Needed: 500,000 a year of the piece that centres a coaxial plug's pin in its metal body and insulates it. All depths are from the body's front end.

- Body bore: 7.35 mm to depth 8.5, narrowing to 7.0 at 9.0; a 7.4 mm recess from 12.5 to 14.0, closed by a step with a 3.2 mm hole. The piece goes in from the front and must stay in
- The jack's own insulator enters it: cavity at least 4.83 mm across, floor at 5.33 or deeper, front face at 0.15 or deeper
- The pin snaps in from behind by hand. It has a 2.4 mm bulge with a square rear shoulder at 7.5, a 1.9 mm neck to 8.4, a 2.4 mm land to 9.0, a 2.14 mm barrel, and a 2.9 mm collar from 12.5 to 13.0 that stops it going forward
- -55 to +85 °C, 500 V AC, 50 ohms

Low permittivity and toughness at -55 °C point to PTFE. It does not flow like a moulding plastic, so the piece is turned from rod.

The outside is 7.1 mm, a 0.1 mm press in the 7.0 bore but free further forward. That matters because the pin's throat, 1.95 mm across and only 0.25 thick, lies at 7.8, ahead of the press. It can stretch over the bulge and close round the neck.

Behind it a 2.55 mm bore clears the bulge even when the press closes it by about 0.1. A 3.1 mm pocket takes the collar, its floor at 12.5.

A 7.3 mm barb with a tapered rear passes the bore and opens into the recess. It allows 0.1 mm of forward play, which still leaves the front face 0.25 behind the body's end. The cavity is 5.2 mm across, its floor at 5.55.

PTFE recovers only partly, so the pin's holding force needs testing.

The part in FreeCAD (millimetres):

```python
"""Insulator. Its axis is on z, its rear toward +z; z = 0 is its front face, 0.35 behind the body's front end."""

import FreeCAD as App
import Part
from FreeCAD import Vector
from math import radians, tan

SOCKET_D, SOCKET_L = 7, 14  # 50 ohm round the pin's shank in PTFE
RECESS_W = 1.5
INSULATOR_SET, BARB_PLAY = 0.35, 0.1  # IEC 61169-8: 0.15 at least behind the body's front end, also when it lies on its barb
INSULATOR_D, INSULATOR_L = SOCKET_D + 0.1, SOCKET_L - INSULATOR_SET
CAVITY_D, CAVITY_L = 5.2, 5.2  # IEC 61169-8: 4.83 across and 5.33 behind the body's front end at least
BARB_D, BARB_L, BARB_LAND, LEAD_D = 7.3, RECESS_W - BARB_PLAY, 0.3, 6.6
THROAT_D, THROAT_L = 1.95, 0.25  # a thin lip that snaps into the pin's neck at about 17 N
PIN_BORE = 2.55  # clears the pin's bulge, also when the press fit has closed it by 0.09
CATCH_D, CATCH_L, POCKET_D, POCKET_L = 2.9, 2.25, 3.1, 1.5  # for the pin's bulge and collar
DRILL_POINT, SINK = 118, 0.2  # SINK: lead-in at the mouth of a hole


def slope(degrees):
    return tan(radians(degrees))


barb_at, catch_to, pocket_at = INSULATOR_L - BARB_L, CAVITY_L + CATCH_L, INSULATOR_L - POCKET_L
funnel = (PIN_BORE - THROAT_D) / 2 / slope(DRILL_POINT / 2)
profile = [
    (CAVITY_D / 2, 0), (INSULATOR_D / 2, 0), (INSULATOR_D / 2, barb_at), (BARB_D / 2, barb_at),
    (BARB_D / 2, barb_at + BARB_LAND), (LEAD_D / 2, INSULATOR_L),
    (POCKET_D / 2 + SINK, INSULATOR_L), (POCKET_D / 2, INSULATOR_L - SINK), (POCKET_D / 2, pocket_at),
    (PIN_BORE / 2, pocket_at), (PIN_BORE / 2, catch_to + THROAT_L + funnel), (THROAT_D / 2, catch_to + THROAT_L),
    (THROAT_D / 2, catch_to), (CATCH_D / 2, catch_to), (CATCH_D / 2, CAVITY_L), (CAVITY_D / 2, CAVITY_L),
]
points = [Vector(r, 0, z) for r, z in profile]
insulator = Part.Face(Part.makePolygon(points + points[:1])).revolve(Vector(0, 0, 0), Vector(0, 0, 1), 360)

result = insulator
Part.show(result)
```
